Design the bracket that carries a drone's tail motor. Zero is the boom's axis at the forward of two clamps; measure aft and up.

- Clamp faces lie in one upright plane, at 0 and 72 aft. Each has M4 threads 16 above and 16 below the axis; the screws are 16 mm long and need 6 mm of thread.
- Motor: 48 mm across, axis at 158 aft and 97 up, pointing sideways. Four M3 on a 25 mm circle, screwed from behind; its shaft end needs a 10 mm hole.
- Speed controller, 46 × 36 × 10 mm, corners rounded to 4 mm, glued in with its cooling plate outward, centred at 35 aft, 13 up. Its leads leave the boom at 35 aft, 1 up, as a bundle 10.2 mm across. The motor's leads leave the controller's aft edge, 28 up, as a bundle 7 mm across.
- A guard of 8 mm rod enters from below at 13 and 84 aft, and is glued in.

Thrust is up to 49 N, sideways. Expect knocks on the guard. Outdoors; 40 a year.

Thrust is small, so the things it houses set the thickness. A 10 mm pocket takes the controller flush, with its cooling plate in the open air, and leaves a 6 mm floor: 16 mm in all. The same 16 mm leaves 3.8 mm of wall either side of the guard's 8.4 mm holes, which are 14 mm deep so that the rod, once glued in, is well held when it is knocked.

In side view the plate is a broad foot over both clamps that narrows to a 48 mm disc behind the motor. Two windows lighten the arm between them.

The clamp screws sit in 6 mm counterbores, which leaves 10 mm under the heads and the required 6 mm of thread. A 14 mm hole passes the supply leads from the boom into the pocket, and an 8 mm deep channel leads the motor's wires out into the aft window. From there they climb to the motor over the window's rim, 8 mm above the channel's floor. Vibration would chafe the live wires on a square edge, so this rim is rounded to 2 mm.

Outline, pocket, holes and the rounded rim are milled from one side of 6061 plate; the back is faced, the guard's holes are drilled in a jig, and it is anodised.

CAD program (CadQuery, mm):

```python
"""Tail pylon. Lies in the side view: x aft, y up, z outward from the clamps' faces. The brief's zero is at x 1424, y 540."""

import math
import cadquery as cq

BOOM_Z = 540
TAIL_CLAMP_X = (1424, 1496)
PYLON_T = 16
PYLON_SCREWS = 16
PYLON_SINK = 6
PYLON_FOOT = (1415, 1516)
PYLON_Z = (514, 582)
TAIL_AT = (1582, 637)
TAIL_MOTOR = (48, 14, 22)
ESC_AT, ESC, LEAD_BUSH = (1459, 553), (46, 36, 10), (12, 14, 9, 20)
GUARD_D = 8
GUARD_SEAT = 14
RIM_ROUND = 2
GUARD = [(1437, 528), (1437, 498), (1618, 288), (1655, 322), (1508, 492), (1508, 528)]
CLEAR = {3: 3.4, 4: 4.5, 5: 5.5, 6: 6.6}


def outline(corners, radius):
    """A flat figure with rounded corners."""
    return cq.Sketch().polygon([*corners, corners[0]]).vertices().fillet(radius)


def polar(r, degrees):
    return r * math.cos(math.radians(degrees)), r * math.sin(math.radians(degrees))


def around_motor(r, degrees):
    x, y = polar(r, degrees)
    return TAIL_AT[0] + x, TAIL_AT[1] + y


PYLON_HOLES = [(x, BOOM_Z + s * PYLON_SCREWS) for x in TAIL_CLAMP_X for s in (1, -1)]
MOTOR_HOLES = [around_motor(12.5, a) for a in range(0, 360, 90)]

r = TAIL_MOTOR[0] / 2
top = cq.Workplane("XY", origin=(0, 0, PYLON_T))
foot = cq.Workplane("XZ", origin=(0, PYLON_Z[0], 0))

pylon = (
    cq.Workplane("XY")
    .polyline([
        (PYLON_FOOT[0], PYLON_Z[0]),
        (PYLON_FOOT[1], PYLON_Z[0]),
        around_motor(r, -38),
        around_motor(r, 116),
        (PYLON_FOOT[0], PYLON_Z[1]),
    ])
    .close()
    .extrude(PYLON_T)
    .union(cq.Workplane("XY").pushPoints([TAIL_AT]).circle(r).extrude(PYLON_T))
)

fore_window = outline([(1448, 584), (1508, 584), (1508, 613)], 4.2)
aft_window = outline([(1516, 574), (1561, 616), (1553, 634), (1516, 616)], 4.2)
for window in (fore_window, aft_window):
    pylon = pylon.cut(cq.Workplane("XY").placeSketch(window).extrude(PYLON_T))

# the motor's leads climb out over this rim
aft_rim = cq.selectors.BoxSelector((1515, 573, PYLON_T - 1), (1562, 635, PYLON_T + 1), boundingbox=True)
pylon = pylon.faces(">Z").edges(aft_rim).fillet(RIM_ROUND)

esc_pocket = (
    cq.Workplane("XY", origin=(*ESC_AT, PYLON_T - ESC[2]))
    .box(ESC[0] + 1, ESC[1] + 1, ESC[2], centered=(True, True, False))
    .edges("|Z")
    .fillet(4.2)
)
pylon = pylon.cut(esc_pocket)

pylon = (
    pylon.copyWorkplane(top)
    # channel for the motor's leads
    .pushPoints([(1500, 578)])
    .slot2D(2 * math.hypot(24, 14) + 9, 9, math.degrees(math.atan2(14, 24)))
    .cutBlind(-8)
    .pushPoints([(ESC_AT[0], BOOM_Z + 1)])
    .hole(LEAD_BUSH[1])
    .pushPoints([TAIL_AT])
    .hole(10)
    .pushPoints(PYLON_HOLES)
    .cboreHole(CLEAR[4], 8, PYLON_SINK)
    .pushPoints(MOTOR_HOLES)
    .hole(CLEAR[3])
    .copyWorkplane(foot)
    .pushPoints([(x, PYLON_T / 2) for x, _ in (GUARD[0], GUARD[-1])])
    .hole(GUARD_D + 0.4, GUARD_SEAT)
)

result = pylon
```
